Between a robot's fixed foot and the shoulder that turns on it there is a 0.5 mm gap, which must keep out dust and splashes (IP54) and must not catch fingers. Design the band that closes it.

Take the shoulder's lower edge as zero. Above it the shoulder has a smooth machined track, 121.6 mm in diameter and 2.8 mm high, with a small chamfer at the edge; then it steps out to 124 mm. Below, the foot begins at 0.5 mm. It has a seat of 121.6 mm down to 8 mm, where it steps out to nearly 124 mm. The band should lie level with both.

The shoulder turns up to 360° each way from its middle, at 180°/s. The track can be greased. We build 400 arms a year, with one band each.

One side stands still and the other turns, so the band is fixed to the foot and only a lip touches the shoulder. I mould it in silicone, which stays supple and can be stretched off a core.

The fixed part fills the foot's seat from 0.5 to 8 mm, nearly 1.2 mm thick, with 0.025 mm all round for adhesive. From there a lip, 1 mm thick at the foot and 0.6 mm at its edge, bridges the gap and reaches 2.5 mm over the track, stopping 0.3 mm short of the shoulder's step so that its edge doesn't rub.

Only a small bead on the lip touches. It is 121 mm across on a 121.6 mm track, so it stretches by 0.5%: a light pressure that follows small run-out. Rubbing speed is π × 0.061 = 0.19 m/s, and grease keeps friction and wear low. It must be a PFPE grease: silicone grease swells silicone, and mineral grease may. The track lifts the bead by (121.6 − 121) / 2 = 0.3 mm at 2.3 mm from the foot, so the lip's edge, at 3 mm, rises by 0.3 × 3 / 2.3 = 0.4 mm. A plain 124 mm cylinder would stand that much proud of the shoulder. So the lip's outside tapers from 124 mm at the foot to 123.2 mm at its edge, and the track brings it level.

The part in OpenSCAD (millimetres):

```openscad
// Seam band J1. z = 0 is the shoulder's lower edge, and z points down, to the foot.

$fn = 360;

BOND = 0.05;  // play of a bonded seat
SEAM_GAP = 0.5;  // between the castings at a joint
// the lip reaches so far over the shoulder's track, and its bead's radius is so much smaller than the track's
BAND_LAP = 2.5;
LIP_T = 1;
LIP_GRIP = 0.3;
LIP_TAPER = 0.4;  // the lip's outside leans in so far at its edge, which the track lifts level again

band = 8;  // z of the far edge of the seam band
r = 62;  // of the skin at the seam
BAND_T = 1.2;

// Bridges the seam and seals on the other shell with a bead; z = 0 is that shell's mouth
function band_lip(r) =
    let (inside = r - LIP_T, bead = r - BAND_T - LIP_GRIP)
    [
        [inside, SEAM_GAP],
        [inside, 1.5 - BAND_LAP],
        [bead, 0.7 - BAND_LAP],
        [inside, -BAND_LAP],
        [r - LIP_TAPER, -BAND_LAP],
        [r, SEAM_GAP]
    ];

function band_outline(r, band) =
    let (seat = r - BAND_T + BOND / 2)
    concat([[seat, SEAM_GAP]], band_lip(r), [[r, band], [seat, band]]);

rotate_extrude()
    polygon(band_outline(r, band));
```
